- Lever under an aircraft's elevon, through which a pushrod moves it 20 degrees up and down.
- Datum: the hinge line; y forward, z up.
- The pushrod's pin is at y 0, z -32 in neutral. It is 1.6 mm thick and sits in a clevis with jaws 2.4 mm apart and 7 mm deep ahead of the pin; the rod leads forward from there.
- The hollow elevon has a slot for the lever: 2.2 mm wide, from y -25.1 to -10.9, closed at z -10. Its underside there slopes from about z -18 in front to z -14 behind.
- A stalled servo (1.1 N m on a 20 mm arm turned 33 degrees) puts 66 N on the rod.
- It hangs in the open, in drizzle and grass.
- Two per aircraft, 400 a year.

With the pin directly below the hinge line, the lever gives equal travel up and down. The part is flat, so I rout it from 2 mm phenolic laminate, which is stiff, and bond it into the slot. The thickness leaves 0.1 mm a side for adhesive in the slot and 0.2 mm a side in the clevis.

The root is a 14 x 9 mm tongue that fills the slot. From there the outline narrows straight to a 3 mm radius round the pin, small enough to turn inside the clevis.

Just below the root the slanting lever is 7.7 mm across. The worst case is the elevon 20 degrees up, which turns the lever steeper, and 66 N acts 13.7 mm below: 66 x 13.7 / (2 x 7.7² / 6) = 46 MPa. In the hole, the pin bears with 66 / (1.6 x 2) = 21 MPa. Both are low for this laminate. The hole is 1.65 mm, which keeps play at the elevon small.

The model, in build123d:

```python
"""Horn. Flat, in its y-z plane, about the hinge line."""

from build123d import *

SERVO_Z = -12
ARM_L = 20
LEVER_T = 2
ARM_TIP_R = 2.5
PIN_HOLE = 1.65
ROD_Z = SERVO_Z - ARM_L
HORN_ROOT = ((-11, -10), (-25, -10), (-25, -19), (-11, -19))

with BuildPart() as horn:
    with BuildSketch(Plane.YZ):
        with BuildSketch():
            with BuildLine():
                Line(HORN_ROOT[2], HORN_ROOT[3])
                CenterArc((0, ROD_Z), ARM_TIP_R + 0.5, 0, 360)
            make_hull()
        Polygon(*HORN_ROOT, align=None)
        with Locations((0, ROD_Z)):
            Circle(PIN_HOLE / 2, mode=Mode.SUBTRACT)
    extrude(amount=LEVER_T / 2, both=True)

result = horn.part
```
